- Carries three free-swinging blades under a robotic mower and turns at 2,800 rpm, both ways.
- Datum: the seat on the motor's hub, facing down; depths are below it.
- Hub: 34 mm flange, 12 mm pilot 2 long, three M4 threads on a radius of 12.5. A washer and screw head in its middle reach a depth of 5.2.
- Blades: pivots on a radius of 63.5, lower faces at a depth of 10. Each is 18 wide, with a tail reaching 9 mm past its pivot; folded back, it must lie under the disc.
- Blade screws: M4, reaching 8 mm past a 6 mm shoulder (1.4 of relief, then 6.6 of thread); the shoulder is 1.2 long and must be tightened hard.
- Each pivot pulls outward with 29 N; stones hit the blades.
- A fixed guard lies 7 mm above the datum at the pivots.
- Wet grass. Needed: 30,000 a year.

A folded blade's tail corner reaches a radius of √(72.5² + 9²) = 73.1 mm, so the disc's radius is 74. Glass-filled nylon is tough enough for stone hits and light to brake, and it is injection moulded to shape.

The disc is dished. Its 3 mm plate seats on the hub in the middle and drops 5.8 mm toward the rim, so the screw heads in the centre stay well above the blades' plane. The outer underside lies at a depth of 8.8 mm, which is the screws' shoulder above the blades. The dish and a rim 5.5 mm high stiffen the plate.

Nylon under a tightened shoulder would creep and let the screw loosen. Bosses 10 mm across therefore take brass inserts M4 x 8 that run right through, and the shoulders seat on brass. The bosses end 0.8 mm below the hub's seat, clear of the guard. A 12.2 mm hole centres the disc on the pilot.

The part in CadQuery (millimetres):

```python
"""Blade disc. z points up; the seat on the hub, from which depths are measured, is at z = 50."""

import math
import cadquery as cq

DRAFT = 1
INSERT_D, INSERT_L = 5, 8  # M4 heat-set insert
WALL = 3
CUT_D = 180
CUT_Z = 40
BLADE = (35, 18, 0.6)
BLADE_TAIL = 9
PIVOT_R, SHOULDER = round(math.sqrt(CUT_D ** 2 - BLADE[1] ** 2) / 2 - BLADE[0] + BLADE_TAIL, 1), (6, 1.2)
DISC_R, DISC_Z = 74, CUT_Z + SHOULDER[1]
HUB_Z = 50
HUB_PILOT = (12, 2)
HUB_SCREW_R = 12.5


def circles(*radii):
    """Picks the round edges with these radii."""
    return lambda e: e.geomType() == "CIRCLE" and any(abs(e.radius() - r) < 1e-3 for r in radii)


disc = (
    cq.Workplane("XZ")
    .polyline([
        (HUB_PILOT[0] / 2 + 0.1, HUB_Z), (23, HUB_Z), (36, DISC_Z + WALL), (DISC_R - 2.4, DISC_Z + WALL),
        (DISC_R - 2.3, DISC_Z + 5.5), (DISC_R - 0.2, DISC_Z + 5.5), (DISC_R, DISC_Z),
        (35, DISC_Z), (22, HUB_Z - WALL), (HUB_PILOT[0] / 2 + 0.1, HUB_Z - WALL),
    ])
    .close()
    .revolve(360, (0, 0, 0), (0, 1, 0))
)
disc = disc.edges().filter(circles(23, 36)).fillet(8)
disc = disc.edges().filter(circles(35)).fillet(11)
disc = disc.edges().filter(circles(22)).fillet(5)

top = DISC_Z + INSERT_L  # the inserts run through, so that the screws' shoulders seat on brass
boss_h = top - (DISC_Z + 1)
bosses = (
    cq.Workplane("XY", origin=(0, 0, DISC_Z + 1))
    .polarArray(PIVOT_R, 0, 360, 3)
    .circle(INSERT_D + boss_h * math.tan(math.radians(DRAFT)))
    .extrude(boss_h, taper=DRAFT)
)
insert_bores = (
    cq.Workplane("XY", origin=(0, 0, DISC_Z))
    .polarArray(PIVOT_R, 0, 360, 3)
    .circle(INSERT_D / 2)
    .extrude(INSERT_L)
)
screw_holes = (
    cq.Workplane("XY", origin=(0, 0, HUB_Z - WALL))
    .polarArray(HUB_SCREW_R, 60, 360, 3)
    .circle(4.5 / 2)
    .extrude(WALL)
)

result = disc.union(bosses).cut(insert_bores).cut(screw_holes)
```
